- This piece closes a ball caster and passes its load into the circuit board above.
- Datum: the caster's vertical axis, at the board's flat underside.
- The caster body's rim lies 1.0 below the board. It is 15.8 across, with two ears 5.8 wide reaching 10.4 from the axis. Beyond each ear a floor sensor stands under the board, its near side 10.6 from the axis.
- Four 4 mm steel balls lie with their tops level with that rim, 5.18 from the axis, at 45° to the ears. They roll against this piece. The caster's large ball pushes them outward, and each can shift 0.18 that way before the body stops it.
- Beside each ball the body has a window 3 mm wide, open at the rim.
- Screws of 2.2 mm pass through, 8.1 either side of the axis, into the ears.
- Load: 3 N upward from each ball.
- Dry indoor use with dust.
- Yearly need: 3,000.

The board backs the whole piece, so the balls mainly squeeze it and 1.0 mm of thickness is enough. Acetal suits steel balls that roll and slide on it without grease.

The outline follows the caster's rim and ears, so nothing projects toward its neighbours. Two 2.4 mm holes clear the screws.

Four tabs stand down into the windows. They are 2.6 mm wide, 0.2 clear on each side, and set the lid in place before the screws go in. They also close the top 0.5 mm of each window. They are only 1 mm deep radially and 0.5 mm high, because a loaded ball shifts outward by up to 0.18. At the tabs' lower end it then reaches to 6.68 mm from the axis; the tab begins at 6.9 and clears it by 0.2. A tab 0.9 mm high would stand 0.13 in its way, since the shifted ball reaches 7.03 at that depth. Whether a loaded ball rolls freely is still to be tested.

The board side is plain, so the lid is moulded against a flat plate, with the tabs in the other half and no slides.

The model, in build123d:

```python
"""Caster lid, drawn upside down: its face on the board is z = 0 and +z points down in the car. Four tabs on the other side enter the windows of the caster's body."""

from build123d import *

TAPPING_CLEAR = 2.4
CUP_D = 15.8
LID_T = 1
CUP_EAR_X = 10.4
CUP_EAR_W = 5.8
CUP_EAR_ROUND = 2.2
CASTER_SCREW_X = 8.1
WINDOW_W = 3
LID_TAB_H = 0.5  # a loaded ball, shifted outward in its pocket, clears the tabs by 0.2
UP = (Align.CENTER, Align.CENTER, Align.MIN)


def caster_outline():
    with BuildSketch() as outline:
        Circle(CUP_D / 2)
        RectangleRounded(2 * CUP_EAR_X, CUP_EAR_W, CUP_EAR_ROUND)
    return outline.sketch


outline = caster_outline()
with BuildPart() as lid:
    extrude(outline, amount=LID_T)
    with BuildSketch(Plane.XY.offset(LID_T)):
        with PolarLocations(CUP_D / 2, 4, 45):
            Rectangle(2, WINDOW_W - 0.4)
        Circle(CUP_D / 2, mode=Mode.INTERSECT)
    extrude(amount=LID_TAB_H)
    with GridLocations(2 * CASTER_SCREW_X, 0, 2, 1):
        Cylinder(TAPPING_CLEAR / 2, LID_T, align=UP, mode=Mode.SUBTRACT)

result = lid.part
```
